Seal the flat side cover of a robot's wrist. Two spur gears run in grease behind it, and the wrist has to meet IP67 at 0 to 45 °C.

Coordinates in mm, from the first gear's centre; the second gear's centre is at (0, 81). Housing rim and cover share one outline, with corners at (±53, -34), (0, -63), (±53, 115) and (±24, 134), rounded 10 to 14 mm. Behind the rim two round chambers, 93 mm across on the gear centres, run into each other.

The cover is stiff, 6 mm thick, and held by seven M5 screws at (0, -53), (±44, -28), (±46, 40.5) and (±44, 109). The rim is machined, and the cover is flat plate. It comes off for service. One in each of 1,500 robots a year.

The faces are flat and the cover comes off again, so a sheet gasket is better than sealant. NBR stands the grease and the temperature. At this size, 106 x 195 mm, it is cut in one stroke with a steel-rule die.

The sheet is 1 mm thick and meant to be squeezed to 0.8 mm. That 20% takes up the faces' small errors, and seven screws on a stiff 6 mm cover can give it.

The outline is the cover's own. The window follows the chambers, but at the waist between the gears it is about 64 mm wide where they leave only about 46 mm, so no loose tongue of rubber hangs toward the teeth.

The screw holes are 5.5 mm. The narrowest strip between a hole and the window is 3 mm, at the four corner screws, and the rim is 7 mm wide along the straight sides.

The model, in CadQuery:

```python
"""Wrist gasket, as cut. x and y count from the first gear's centre, z from the wrist's middle plane; the housing's rim lies at z = 92."""

import cadquery as cq

CLEARANCE = {5: 5.5}


def grid(first, second):
    return [(a, b) for a in first for b in second]


GASKET_T = 1
CROSS_X = 1.5 * 54
CHEEK_RIM = 92
SIDE_COVER_SPOTS = [(0, -53), *grid((-44, 44), [-28]), *grid((-44, 44), [CROSS_X + 28]), *grid((-46, 46), [CROSS_X / 2])]
CHEEK_OUTLINE = [(-53, -34, 10), (0, -63, 14), (53, -34, 10), (53, CROSS_X + 34, 10), (24, CROSS_X + 53, 14), (-24, CROSS_X + 53, 14), (-53, CROSS_X + 34, 10)]
GEAR_WINDOW = [(46, -46, 45), (46, 20, 20), (30, CROSS_X / 2, 8), (46, CROSS_X - 20, 20), (46, CROSS_X + 46, 45)]


def prism(corners):
    """A flat piece on the rim, with an outline of corners (a, b, radius)."""
    body = (
        cq.Workplane("XY", origin=(0, 0, CHEEK_RIM))
        .polyline([(a, b) for a, b, _ in corners])
        .close()
        .extrude(GASKET_T)
    )
    for a, b, r in corners:
        corner = cq.selectors.NearestToPointSelector((a, b, CHEEK_RIM + GASKET_T / 2))
        body = body.edges(corner).fillet(r)
    return body


window = prism(GEAR_WINDOW + [(-a, b, r) for a, b, r in GEAR_WINDOW[::-1]])
holes = (
    cq.Workplane("XY", origin=(0, 0, CHEEK_RIM))
    .pushPoints(SIDE_COVER_SPOTS)
    .circle(CLEARANCE[5] / 2)
    .extrude(GASKET_T)
)

result = prism(CHEEK_OUTLINE).cut(holes).cut(window)
```
